A chain comes up through a slot in a vehicle's deck and drives two conveyor rollers. Goods and hands pass close by on the inner side. Design the fixed enclosure round it.

Datum: the deck's top, midway between the two rollers, at the slot's inner edge. y runs outward.

- The slot is 170 mm long and 26 mm wide.
- The rollers are 50 mm in diameter, centred 44.45 mm to each side and 39 mm up. They are lowered in from above.
- The chain reaches 79 mm to each side, and its nearest face is at y = 4.7.
- A steel strip on the side beam faces the slot at y = 24. It reaches from 22 to 46 mm up; above and below it the beam's web stands at y = 28.
- A removable guide plate covers everything at 110 mm up.
- The chain pulls with up to 1050 N between the rollers' beam and the motor hung under the deck. The guard should help carry this.
- A separate piece closes the openings above the rollers.

100 a year, indoors.

The guard is also a strut, so it has to be welded to both deck and beam. I make it from 2 mm DC01, folded twice to a U in plan. The long wall stands along the slot's inner edge, and the two legs run out to the beam's strip.

The legs are 176 mm apart inside, which leaves 3 mm beyond each end of the slot and about 9 mm beside the chain. If the full pull went down the legs alone, 1050 N on 2 × 2 × 24 mm would be 11 MPa.

At 109 mm high it ends 1 mm below the guide plate, so the plate can seat on its own beam. The wall has two notches, open at the top so that the rollers can be lowered in. Each hugs the lower half of its roller with a 1.5 mm gap, too narrow for a finger. Laser and press brake suit a single piece per vehicle.

CAD program (FreeCAD, mm):

```python
"""Drive guard. Stands round the drive chain, and carries the chain's pull from the deck to the beam. The origin is on the floor that the vehicle stands on, 366 straight below the brief's datum."""

import FreeCAD as App
import Part
from FreeCAD import Vector

HEIGHT = 480
DOCK_Z = 430
SKIN = 2
SHELL_TOP = 366
WEB_Y = 340
GUIDE_T = 4
WEB_TOP = HEIGHT - GUIDE_T
REST_T = 4
PITCH = 12.7
ROLLER_D = 50
ROLLER_Z = DOCK_Z - ROLLER_D / 2
ROLLER_X = [PITCH * (7 * k + (k == 5) - (k == -5)) for k in range(-5, 6)]
ROW_Y = (304, 325)
DRIVEN = (4, 5)  # the drive chain wraps these two rollers
GUARD_GAP = 1.5
DRIVE_SLOT = (170, 26)


def rounded_block(half_width, y_min, y_max, radius):
    """A block as tall as the guard, with its two upright edges at y_min rounded."""
    height = WEB_TOP - 1 - SHELL_TOP
    block = Part.makeBox(2 * half_width, y_max - y_min, height, Vector(-half_width, y_min, SHELL_TOP))
    edges = [e for e in block.Edges
             if e.BoundBox.ZLength > height / 2 and abs(e.CenterOfMass.y - y_min) < 0.01]
    return block.makeFillet(radius, edges)


DRIVE_X = sum(ROLLER_X[k] for k in DRIVEN) / 2
NOTCH_R = ROLLER_D / 2 + GUARD_GAP


def roller_notches(places, open_to):
    """Notches that hug half of each roller, and are open upward (1) or downward (-1)."""
    notches = []
    for x in places:
        left = Vector(x - NOTCH_R, 0, ROLLER_Z)
        right = Vector(x + NOTCH_R, 0, ROLLER_Z)
        way_out = Vector(0, 0, open_to * 2 * ROLLER_D)
        arc = Part.Arc(left, Vector(x, 0, ROLLER_Z - open_to * NOTCH_R), right).toShape()
        sides = Part.makePolygon([right, right + way_out, left + way_out, left])
        notches.append(Part.Face(Part.Wire([arc] + sides.Edges)))
    return notches


GUARD_HALF, GUARD_Y = DRIVE_SLOT[0] / 2 + 4, ROW_Y[1] - DRIVE_SLOT[1] / 2
DRIVE_NOTCHES = [ROLLER_X[k] - DRIVE_X for k in DRIVEN]

guard_end = WEB_Y - REST_T - GUARD_Y
outside = rounded_block(GUARD_HALF + SKIN / 2, -SKIN, guard_end, 2 * SKIN)
inside = rounded_block(GUARD_HALF - SKIN / 2, 0, guard_end + SKIN, SKIN)
guard = outside.cut(inside)
for notch in roller_notches(DRIVE_NOTCHES, 1):
    guard = guard.cut(notch.extrude(Vector(0, -SKIN, 0)))

result = guard.removeSplitter()
Part.show(result)
```
